Two suction cups hang from this bar, which crosses under an arm of a pick head. Each cup moves along the bar to suit the sheet.

Taking the bar's middle as datum:
1. The arm above is 24 mm wide and 5 mm thick. Two M4 x 12 screws come down through it on 12 mm centres along the bar, each with a 1 mm washer.
2. Each cup's holder is an M10 x 1 sleeve, clamped by a nut above and a nut below, both 14 mm across flats.
3. The cups must be adjustable from 20 to 65 mm on both sides, without steps.
4. A cup pulls with up to 9 N.
5. The bar may be up to 170 mm long. It is lifted at every pick, so it should be light.
6. Yearly need: 400.

Stepless setting calls for slots. Each is 10.2 mm wide and 55 mm long, from 15 to 70 mm out, so a 10 mm sleeve can stand anywhere from 20 to 65 mm. With 5 mm of metal beyond each slot the bar comes to 150 mm.

At 18 mm wide it leaves 3.9 mm on each side of the slot. The nuts bear on 1.9 mm of that and stay inside the bar's edges.

The M4 threads are in the bar itself, so no loose nuts get in the way below. They set the thickness: 5 mm gives seven turns of thread, and the screws have 6 mm left to fill it. Bending is minor. A pull of 9 N at 50 mm from the slot's inner end gives 14 MPa.

I mill it from 6061-T6. It is the same from end to end, so it cannot be fitted the wrong way round.

The part in build123d (millimetres):

```python
"""Crossbar."""

from build123d import *

BAR_L, BAR_W, BAR_R = 150, 18, 1
BAR_T = 5
BAR_SLOT_L, BAR_SLOT_W, BAR_SLOT_END = 55, 10.2, 5
BAR_SLOT_MID = BAR_L / 2 - BAR_SLOT_END - BAR_SLOT_L / 2
WING_SLOT_PITCH = 12
SLOT_ZS = (WING_SLOT_PITCH / 2, -WING_SLOT_PITCH / 2)
BAR_HOLES = [(0, z) for z in SLOT_ZS]

with BuildPart() as bar:
    with BuildSketch():
        RectangleRounded(BAR_W, BAR_L, BAR_R)
        with Locations((0, BAR_SLOT_MID), (0, -BAR_SLOT_MID)):
            SlotOverall(BAR_SLOT_L, BAR_SLOT_W, rotation=90, mode=Mode.SUBTRACT)
    extrude(amount=BAR_T)
    with Locations(*BAR_HOLES):
        Hole(4 / 2)

result = bar.part
```
